Behind a cell sorter's wet bay, this wall shields air valves and electronics from splashes. From the front left corner on the bench, its front is at y = 330, between a bulkhead (x = 695), a floor (z = 28) and a cover (inside at x = 1218, z = 640) whose M4 screws enter at y = 346: x = 740, 960, 1170 above, z = 110, 340, 570 beside; a lid ends at x = 695 above z = 612. M4 screws also enter at (x, z) = (750 and 940, 90 and 260), (984 and 1090, 100 and 290), (958 and 1074, 368), (765, 354 and 446), (1090 and 1005, 581 and 619) and (1090, 506 and 544); 32 mm grommets at (900, 540), (1036, 480), (856, 350), (856, 240), (1036, 190), (1160, 210), (1180, 490), and an M32 elbow at (780, 160). A welded bracket brings 88 N at 207 mm, spread by a rib over z 342–634. Build 200 yearly.

Much of what is in the wet bay and behind it hangs on this wall, so I make it from one 2 mm DC01 sheet, with its outline and large openings cut by laser in one setting. It is welded to floor and bulkhead.

Its top and right edges turn back 28 mm. The lips stiffen the two edges that are not welded and take the cover's screws, while the front stays flat for what is mounted there. The bracket's moment is 88 x 0.207 = 18 N m. Over the rib's 292 mm that is a pair of forces of about 62 N on the sheet.

An M4 thread cut in 2 mm would have fewer than three turns (2 / 0.7). All 24 threads are therefore clinch nuts in drilled 5.4 mm holes, which also lets one fitter work from one side.

Hoses and cables pass through seven 32 mm holes, whose grommets cover the cut edges. A strip 6 mm wide is removed at the upper left, so the wall stands clear of the lid.

The model, in CadQuery:

```python
"""Wet wall."""

import math

import cadquery as cq

WIDTH = 1220
CAB_W, CAB_TOP, WET_TOP, FOOT_H = 695, 612, 642, 25
T = 2
BASE_T = 3
LIP = 28
DECK = FOOT_H + BASE_T
WET_Y = 330
COVER_TOP, COVER_SIDE = [(x, WET_Y + 16) for x in (740, 960, 1170)], [(WET_Y + 16, z) for z in (110, 340, 570)]
GROMMET = 32
NUT4 = 5.4  # every thread in sheet is a clinch nut: its hole
WET_PORTS = dict(flow=(900, 540), lift=(1036, 480), block=(856, 350), drawer=(856, 240), port=(1036, 190), panel=(1160, 210), fluid=(1180, 490))
EVAC = (780, 160)
HOOD_X = 701
FASCIA_X = 1108
BIN_SCREWS = [(x, z) for x in (750, 940) for z in (90, 260)]
POST_X = 968
POST_SCREWS, CHEEK_SCREWS = ([(x, z) for z in (100, 290)] for x in (POST_X + 16, FASCIA_X - 18))
MANIFOLD_AT = (1016, 380)
MANIFOLD_SCREWS = [(s * 58, -12) for s in (-1, 1)]
HV_AT, HV_SCREWS, FLUID_AT, FLUID_SCREWS = (765, 400), [(0, -46), (0, 46)], [(1090, 600), (1090, 525), (1005, 600)], [(0, -19), (0, 19)]


def flange(plane, length, leg, t):
    """A square bend, inner radius t; the sheet ends at the plane's origin, x points out of it and y along the leg, which is the outside length."""
    s = math.sqrt(0.5)
    return (
        cq.Workplane(plane)
        .moveTo(0, 0)
        .threePointArc((2 * t * s, 2 * t * (1 - s)), (2 * t, 2 * t))
        .lineTo(2 * t, leg)
        .lineTo(t, leg)
        .lineTo(t, 2 * t)
        .threePointArc((t * s, t * (2 - s)), (0, t))
        .close()
        .extrude(length)
    )


nuts = BIN_SCREWS + POST_SCREWS + CHEEK_SCREWS
units = [(MANIFOLD_AT, MANIFOLD_SCREWS), (HV_AT, HV_SCREWS)] + [(at, FLUID_SCREWS) for at in FLUID_AT]
nuts += [(x + u, z + v) for (x, z), holes in units for u, v in holes]

# the flat of the sheet ends where the bends begin
flat_x, flat_z = WIDTH - 3 * T, WET_TOP - 3 * T
wall = (
    cq.Workplane("XZ", origin=(0, WET_Y + T, 0))
    .moveTo(CAB_W, DECK)
    .rect(flat_x - CAB_W, flat_z - DECK, centered=False)
    .pushPoints(nuts)
    .circle(NUT4 / 2)
    .pushPoints([EVAC])
    .circle(32.4 / 2)
    .pushPoints(list(WET_PORTS.values()))
    .circle(GROMMET / 2)
    .extrude(T)
)

side = cq.Plane(origin=(flat_x, WET_Y, DECK), xDir=(1, 0, 0), normal=(0, 0, 1))
top = cq.Plane(origin=(flat_x, WET_Y, flat_z), xDir=(0, 0, 1), normal=(-1, 0, 0))
wall = wall.union(flange(side, flat_z - DECK, LIP, T)).union(flange(top, flat_x - CAB_W, LIP, T))

# clears the lid
wall = wall.cut(
    cq.Workplane("XY", origin=(CAB_W, WET_Y, CAB_TOP)).box(HOOD_X - CAB_W, LIP, WET_TOP - CAB_TOP, centered=False)
)

# cover screws
wall = wall.cut(cq.Workplane("XY", origin=(0, 0, WET_TOP - 2 * T)).pushPoints(COVER_TOP).circle(NUT4 / 2).extrude(T))
wall = wall.cut(cq.Workplane("YZ", origin=(WIDTH - 2 * T, 0, 0)).pushPoints(COVER_SIDE).circle(NUT4 / 2).extrude(T))

result = wall
```
